In a tape-sealing machine, an air cylinder swings two arms down to press a rubber roller on the tape. We need the stop that both arms come down on.

Distances run rearward from the front face of the front post.

- Two posts carry the stop, at 0 to 12 mm and 173.2 to 185.2 mm. Each has a 6 mm cross hole, 10 mm to the roller's side of the arms' pivot and 12 mm below it. An M4 set screw in each post, from the side away from the roller, holds the stop.
- The arms are 8 mm thick, at 38 to 46 and 128 to 136 mm. Their flat undersides must stop 9 mm below the pivot. The roller, 77 mm from the pivot, then just touches the feed wheels under the tape.
- The cylinder pushes with 23.6 N on a 65 mm crank. In the worst case the stop alone takes this.
- It goes in from the front, and must be easy to grasp and pull out again.
- It is near tape that must not be soiled, and is wiped with alcohol.
- Yearly need: 150.

One straight rod through both posts stops both arms at the same height, without setting each one.

It is turned from 303 stainless, which stands alcohol uncoated, and ground to 5.98 mm to slide into the 6 mm holes. Its top then lies 9 mm below the pivot, where the arms must stop.

**Strength.** The cylinder's moment is 23.6 × 65 = 1,534 N·mm. At the stop's 10 mm lever that is 153 N, or 77 N from each arm. The rear post carries about 71 N, 41 mm from the rear arm: 2.9 N·m. On a section modulus of 21 mm³ this gives about 140 MPa, which 303 bears.

**Sag.** If the posts only supported it, as reckoned above, the rod would bend under this load by about 0.5 mm at the rear arm and 0.4 mm at the front one, and its ends would tilt by 0.014 rad. Over the 12 mm holes that takes 0.17 mm of play, but there is only 0.02 mm. The holes thus keep the ends nearly straight, which leaves a sag of about 0.15 mm at the rear arm and 0.1 mm at the front one. Alone the rod would still let the roller, at 7.7 times the lever, sink about 1 mm too low: it keeps the height only under a light load. In the machine the feed wheels meet the roller at the 9 mm stop and take most of the load.

**Length.** At 236.2 mm the rod ends flush with the rear post and stands 51 mm out of the front one, where fingers can reach it. An M3 cross hole, 4 mm from the front end, takes a screw as a grip for pulling. Both ends have 0.5 mm chamfers to find the holes. The posts' set screws keep the rod from creeping out, and are loosened before it is pulled.

The part in build123d (millimetres):

```python
"""Stop rod. The roller arms come down on it. Origin: the front end."""

from build123d import *

RUN = 0.04  # running play; half of it is taken off this rod, which only slides in
POST_T = 12
POSTS_Y = (-119, 54.2)
STOP_D = 6
STOP_Y0 = -176
STOP_GRIP = 4
RIGHT = Rot(0, 90, 0)
SINKING = (Align.CENTER, Align.CENTER, Align.MAX)


def at(way, *points):
    """Places at the points, with z turned that way."""
    return [Pos(*point) * way for point in points]


def drill(places, d, depth):
    with Locations(*places):
        Cylinder(d / 2, depth, align=SINKING, mode=Mode.SUBTRACT)


def outline(points, plane=Plane.XY):
    """A sketch through the corners; a third number rounds that corner."""
    corners = [p[:2] for p in points]
    turn = sum(a[0] * b[1] - b[0] * a[1] for a, b in zip(corners, corners[1:] + corners[:1]))
    with BuildSketch(plane) as sketch:
        Polygon(*(corners if turn > 0 else corners[::-1]), align=None)
        for x, y, radius in (p for p in points if len(p) == 3):
            fillet(sketch.vertices().sort_by_distance((x, y, 0))[0], radius)
    return sketch.sketch


def stepped(start, *steps, bore=0, ends=(0.5, 0.5)):
    """Half section of a turned piece: from z = start, each step is a diameter and the z where it ends. Both ends are chamfered."""
    points, z = [], start
    for d, end in steps:
        points += [(d / 2, z), (d / 2, end)]
        z = end
    (r0, _), (r1, _), (c0, c1) = points[0], points[-1], ends
    first = [(r0 - c0, start), (r0, start + c0)] if c0 else points[:1]
    last = [(r1, z - c1), (r1 - c1, z)] if c1 else points[-1:]
    return outline([(bore / 2, start), *first, *points[1:-1], *last, (bore / 2, z)], Plane.XZ)


with BuildPart() as part:
    revolve(stepped(0, (STOP_D - RUN / 2, POSTS_Y[1] + POST_T / 2 - STOP_Y0)), Axis.Z)
    drill(at(RIGHT, (STOP_D / 2, 0, STOP_GRIP)), 3, STOP_D)

result = part.part
```
